A circuit board hangs upside down inside a low case, and this part holds it. Datum: centre of the board's hole pattern, at the deck's underside; y toward the far wall.

The board is 66 x 54, with four 2.2 mm holes on 59 x 47 (47 along y). It hangs on standoffs with M2 studs 3 long. The far wall's inner face is at y = 29. Two M2 screws come through it at x = ±22, 3 mm below the deck, and reach 3.1 mm in.

The fitter presses plugs onto the board from below, by thumb, with up to 50 N. Nothing may be fixed to the deck, whose top is a visible surface. The board goes in and out together with the far wall. 60 a year.

Fixed only to the wall, the shelf would be levered up by every plug. 50 N in the middle of the board, 29 mm from the wall, against screws 3 mm below the heel gives about 480 N on two M2 screws. So I let the shelf lie flat against the deck, which takes the push without any fastening.

The wall's screws sit 3 mm below the deck, so a 6 mm plate has them at mid-thickness, with 2 mm of metal above and below. Their threads go 5.5 mm into the rear edge.

The plate is 66 wide, like the board, and 56 long, from the board's front edge to the wall. Four M2 threads go right through for the standoffs.

A 48 x 38 window with 5 mm corners takes out about 29 g. It leaves 9 mm at the sides, 8 in front and 10 at the wall, where the threads need it. All of it is milled from aluminium plate.

The model, in CadQuery:

```python
"""Board shelf. Lies against the deck, which takes the push of the plugs.
Here z = 0 is the shelf's lower face, 6 below the deck's underside; z points up, to the deck."""

import cadquery as cq

PITCH = {2: 0.4, 2.5: 0.45, 3: 0.5, 4: 0.7, 5: 0.8}  # ISO coarse
RUN_OUT = 3  # pitches that a blind hole is drilled past its thread
CASE_L = 250
WALL_T = 5
CASE_TAP = 5.5
BOARD_Y = 91
BOARD_W = 66
BOARD_L = 54
BOARD_HOLES = [(s * 29.5, t * 23.5) for s in (-1, 1) for t in (-1, 1)]
SHELF_T, SHELF_WINDOW, SHELF_R, SHELF_SCREWS = 6, (48, 38), 5, [-22, 22]  # on the far wall
SHELF_ENDS = (-BOARD_L / 2, CASE_L / 2 - WALL_T - BOARD_Y)

SHELF_FOOT = cq.Workplane("XZ", origin=(0, SHELF_ENDS[1], SHELF_T / 2))

window = (
    cq.Workplane("XY")
    .rect(*SHELF_WINDOW)
    .extrude(SHELF_T)
    .edges("|Z")
    .fillet(SHELF_R)
)

shelf = (
    cq.Workplane("XY")
    .center(0, sum(SHELF_ENDS) / 2)
    .rect(BOARD_W, SHELF_ENDS[1] - SHELF_ENDS[0])
    .extrude(SHELF_T)
    .cut(window)
    .faces(">Z")
    .workplane(origin=(0, 0, 0))
    .pushPoints(BOARD_HOLES)
    .hole(2)
)

foot_spots = [(x, 0) for x in SHELF_SCREWS]
thread = SHELF_FOOT.pushPoints(foot_spots).circle(2 / 2).extrude(CASE_TAP)
core = (
    SHELF_FOOT.pushPoints(foot_spots)
    .circle((2 - PITCH[2]) / 2)
    .extrude(CASE_TAP + RUN_OUT * PITCH[2])
)

result = shelf.cut(thread).cut(core)
```
